A single-bearing alternator is joined to its diesel by this housing, which must centre the stator round a rotor that the flywheel carries, with an air gap of 2.5 mm. Measured from the engine's face, there is an SAE 1 recess of 511.2 mm with twelve M10 on 530.2 mm; the alternator's frame stands at 170 mm, with a recess of 700 mm, 6 mm deep, and twelve M12 on 736 mm; and a 600 mm fan turns between 72 and 155 mm and blows 1 m³/s out to both sides. Fitters must reach the M10 bolts and eight M12 coupling bolts on 438 mm from the sides, where two curved guards of 350 mm inner radius then take M6 screws, 52° above and below the horizontal, at 40 and 118 mm; the reaction torque is 3,150 N m, and 300 are needed a year.

Two flanges, a drum and large side openings in one stiff piece suit a sand casting in iron; one core forms the inside and the windows.

The fits are turned. Spigots of 511.1 and 699.9 mm have 0.1 mm of play each, so together they can shift the stator by only 0.1 mm in a gap of 2.5.

Each side has two windows, 256 x 94 mm, with a post between them. Together they open 0.095 m², so the air leaves at 1 / 0.095 = 10.5 m/s, and a hand gets in to the bolts. Top and bottom stay closed. The 490 mm bore clears the heads of the coupling bolts.

The drum's wall tapers from 15 mm at the engine to 11 mm at the mouth, which gives the core its draft. Strength doesn't set it: the closed arcs offer about 12,500 mm², and 3,150 / 0.342 = 9.2 kN gives under 1 MPa. The M10 bolts sit on a turned seat 16 mm thick, the M12 on a 20 mm flange. Outside, the drum is turned to 350 mm radius, so the guards lie flat on it.

The part in build123d (millimetres):

```python
"""Adapter."""

import math
from build123d import *

Z = Vector(0, 0, 1)
CUT = Mode.SUBTRACT
CLEAR = {4: 4.5, 5: 5.5, 6: 6.6, 8: 9, 10: 11, 12: 13.5, 16: 17.5}  # clearance hole by thread
SAE_BORE, SAE_CIRCLE = 511.2, 530.2  # SAE 1 housing
FRAME_Z0 = 190
RING_R1 = 385
RING_T = 20
RING_CIRCLE = 736


def mid(span):
    return sum(span) / 2


def size(span):
    return span[1] - span[0]


def polar(r, angle):
    return r * math.cos(math.radians(angle)), r * math.sin(math.radians(angle))


def bolt_circle(d, count, z, start=None):
    """Points on a circle about z, astride the centre lines unless start is given."""
    return [(*polar(d / 2, (180 / count if start is None else start) + 360 * k / count), z) for k in range(count)]


def rods(points, way, d, length, mode=Mode.ADD):
    with Locations(*[Plane(p, z_dir=way) for p in points]):
        Cylinder(d / 2, length, align=(Align.CENTER, Align.CENTER, Align.MIN), mode=mode)


def drill(points, way, d, depth):
    rods(points, way, d, depth, CUT)


def turned(profile, origin=(0, 0, 0), way=Z, mode=Mode.ADD):
    """Revolves (radius, length) points about the axis through origin; a third figure rounds that corner."""
    radial = Plane(origin, z_dir=way).x_dir
    with BuildSketch(Plane(origin, x_dir=radial, z_dir=radial.cross(way))) as section:
        Polygon(*[corner[:2] for corner in profile], align=None)
        for r, z, radius in (corner for corner in profile if len(corner) > 2):
            fillet(section.vertices().sort_by_distance((r, z))[0], radius)
    revolve(section.sketch, Axis(origin, way), mode=mode)


ADAPTER_R, ADAPTER_L, ADAPTER_FLANGE = 350, FRAME_Z0 - RING_T, 16
SCREEN_SCREWS = [(a, z) for a in (-52, 52) for z in (40, 118)]
ADAPTER_BORE_R, ADAPTER_NOSE, ADAPTER_PAD_R, ADAPTER_MOUTH_R, SPIGOT_L = 245, -6, 282, 339, 5
WINDOW_ANGLES, WINDOW_CHORD, WINDOW_ZS = (-25, 25, 155, 205), 256, (32, 126)


def adapter_windows(angles, rs, mode=Mode.ADD):
    """Air outlets, and the way to the coupling bolts."""
    with BuildSketch(*[Plane((*polar(rs[0], a), mid(WINDOW_ZS)), x_dir=Z, z_dir=polar(1, a)) for a in angles]) as outline:
        RectangleRounded(size(WINDOW_ZS), WINDOW_CHORD, 15)
    for face in outline.sketch.faces():
        extrude(face, size(rs), mode=mode)


def adapter_outside():
    spigot, register, flange, end = SAE_BORE / 2 - 0.05, ADAPTER_R - 0.05, ADAPTER_L - RING_T, ADAPTER_L + SPIGOT_L
    return [(spigot - 1, ADAPTER_NOSE), (spigot, ADAPTER_NOSE + 1), (spigot, 0), (ADAPTER_R - 3, 0), (ADAPTER_R, 3), (ADAPTER_R, flange - 3), (ADAPTER_R + 3, flange),
            (RING_R1, flange), (RING_R1, ADAPTER_L), (register, ADAPTER_L), (register, end - 1), (register - 1, end)]


def adapter_inside():
    """As cast, from the mouth down to the seat of the bolts."""
    return [(ADAPTER_MOUTH_R, ADAPTER_L + SPIGOT_L), (ADAPTER_MOUTH_R - 4, ADAPTER_FLANGE - 2, 10), (ADAPTER_PAD_R + 2, ADAPTER_FLANGE - 2, 4)]


with BuildPart() as adapter:  # SAE 1 adaptor
    turned([(ADAPTER_BORE_R, ADAPTER_NOSE), *adapter_outside(), *adapter_inside(), (ADAPTER_PAD_R, ADAPTER_FLANGE), (ADAPTER_BORE_R, ADAPTER_FLANGE)])
    adapter_windows(WINDOW_ANGLES, (ADAPTER_PAD_R, RING_R1), CUT)
    drill(bolt_circle(SAE_CIRCLE, 12, 0), Z, CLEAR[10], ADAPTER_FLANGE)
    drill(bolt_circle(RING_CIRCLE, 12, ADAPTER_L), -Z, CLEAR[12], RING_T)
    for a, z in SCREEN_SCREWS:
        drill([(*polar(ADAPTER_R + 1, a), z)], Vector(polar(-1, a)), 6, 2 * ADAPTER_R + 2)  # tapped M6

result = adapter.part
```
